Inside a robot's wrist, a short shaft takes the last axis's drive from a ring gear to a mitre gear. Design that shaft for 1,000 robots a year.

Datum: the outer face of the first bearing, z along the shaft. Two ball bearings, 25 x 37 x 7, stand at z 0 to 7 and 40 to 47. A 25 mm lip seal runs at z 31 to 38 and parts oil from grease.

One gear sits outside each bearing on a 0.5 mm shim that sets its mesh. The hubs are 18.5 mm long. Their bores taper 1 : 50, from 20 mm nominal at the bearing, with a keyway for a 6 mm key. Each gear must come off again for shimming, and must have no play once fitted.

Peak torque is 60 N m, reversing, at about 100 rpm.

The load reverses, so the gears may not rely on keys. Each is drawn up a ground 1 : 50 taper until it stands on its shim, where it has 0.03 mm of interference. The taper drives and the key only clocks.

An M8 thread in each end takes the draw screw. Each taper ends 18.5 mm from the shoulder and so 0.5 mm inside its hub; the washer pulls on the gear and not on the shaft.

Between the tapers, one 25 mm journal, 47 mm long, carries both bearings and the seal. It is hardened, and ground in the same holding as the tapers, so both gears run true to the bearings.

A grinding wheel can't cut a square corner: at the foot of a taper it would leave a radius, and the shim would ride up on it. So each taper has a relief groove against the shoulder, 1 mm wide and 0.3 mm deep, over which the wheel runs out. Half its width lies under the shim, so it costs the gear only 0.5 mm of its grip. It leaves 19.4 mm of shaft, well over the 13 mm circle inside the keyways.

The keyways are 3.5 mm deep and lie on the same side, to be milled in one set-up. Even if only the 13 mm circle inside them carried torque, less the 8 mm thread, the shear would be 162 MPa at 60 N m. Turned 42CrMo4 bears that.

The model, in CadQuery:

```python
"""Cross shaft."""

from math import ceil, radians, tan
import cadquery as cq

LEAD_IN = 0.5
PITCH = {3: 0.5, 4: 0.7, 5: 0.8, 6: 1, 8: 1.25, 10: 1.5}
TAP_DRILL = {3: 2.5, 4: 3.3, 5: 4.2, 6: 5, 8: 6.8, 10: 8.5}
DRILL_POINT = 140

HYPOID_RIM = 2
WRIST_RING_T = 10
THIN_BEARING = (25, 37, 7)
ROLLER_W = 15
J5_SEAT_Y = -80
WRIST_RIGHT = -66
CROSS_SHAFT_D = 20
MITRE_BACK = 56
J5_RING_Y = J5_SEAT_Y - ROLLER_W
CROSS_TAPER, TAPER_PRESS = 50, 0.03  # 1 : 50 on the diameter; a gear's interference once it stands on its shim


def point_of(diameter):
    return diameter / 2 / tan(radians(DRILL_POINT / 2))


def under_thread(d):
    """How much deeper than its thread a blind hole is drilled."""
    return ceil(4 * PITCH[d]) / 2


J5_HUB_IN = -WRIST_RIGHT - MITRE_BACK
J5_HUB_END = WRIST_RIGHT - J5_RING_Y + WRIST_RING_T - HYPOID_RIM
CROSS_MIDDLE, CROSS_END = J5_HUB_IN + J5_HUB_END, 18.5
KEY_WIDTH, KEY_PROUD, CROSS_KEY_LENGTH = 6, 2.5, 16


def taper_radius(from_shoulder):
    return (CROSS_SHAFT_D - from_shoulder / CROSS_TAPER) / 2


RELIEF_W, RELIEF_DEPTH = 1, 0.3  # a groove at the foot of each taper, where the grinding wheel runs out
CROSS_ROOT_R, CROSS_EDGE_R, CROSS_TIP_R = [
    taper_radius(z) + TAPER_PRESS / 2 for z in (RELIEF_W, CROSS_END - LEAD_IN, CROSS_END)
]
RELIEF_R = CROSS_ROOT_R - RELIEF_DEPTH
COLLAR_R = THIN_BEARING[0] / 2
CROSS_TOP = CROSS_MIDDLE + CROSS_END

SCREW_D, SCREW_LENGTH, SCREW_GRIP = 8, 20, 5.5

shaft = (
    cq.Workplane("XZ")
    .polyline([
        (0, -CROSS_END),
        (CROSS_TIP_R - LEAD_IN, -CROSS_END),
        (CROSS_EDGE_R, -CROSS_END + LEAD_IN),
        (CROSS_ROOT_R, -RELIEF_W),
        (RELIEF_R, RELIEF_DEPTH - RELIEF_W),
        (RELIEF_R, 0),
        (COLLAR_R - LEAD_IN, 0),
        (COLLAR_R, LEAD_IN),
        (COLLAR_R, CROSS_MIDDLE - LEAD_IN),
        (COLLAR_R - LEAD_IN, CROSS_MIDDLE),
        (RELIEF_R, CROSS_MIDDLE),
        (RELIEF_R, CROSS_MIDDLE + RELIEF_W - RELIEF_DEPTH),
        (CROSS_ROOT_R, CROSS_MIDDLE + RELIEF_W),
        (CROSS_EDGE_R, CROSS_TOP - LEAD_IN),
        (CROSS_TIP_R - LEAD_IN, CROSS_TOP),
        (0, CROSS_TOP),
    ])
    .close()
    .revolve(360, (0, 0), (0, 1))
)

# Keyways, one in each taper
keyways = (
    cq.Workplane("YZ", origin=(CROSS_SHAFT_D / 2 + KEY_PROUD - KEY_WIDTH, 0, 0))
    .pushPoints([(0, -CROSS_END / 2), (0, CROSS_MIDDLE + CROSS_END / 2)])
    .slot2D(CROSS_KEY_LENGTH, KEY_WIDTH, 90)
    .extrude(KEY_WIDTH - KEY_PROUD + 1)
)

# Blind tapped hole in each end
r, core = SCREW_D / 2, TAP_DRILL[SCREW_D] / 2
end = -CROSS_END + ceil(SCREW_LENGTH - SCREW_GRIP + 1.5 * PITCH[SCREW_D])
floor = end + under_thread(SCREW_D)
tapped_hole = (
    cq.Workplane("XZ")
    .polyline([
        (0, -CROSS_END), (r, -CROSS_END), (r, end), (core, end), (core, floor), (0, floor + point_of(2 * core)),
    ])
    .close()
    .revolve(360, (0, 0), (0, 1))
)

result = (
    shaft
    .cut(keyways)
    .cut(tapped_hole)
    .cut(tapped_hole.mirror("XY", (0, 0, CROSS_MIDDLE / 2)))
)
```
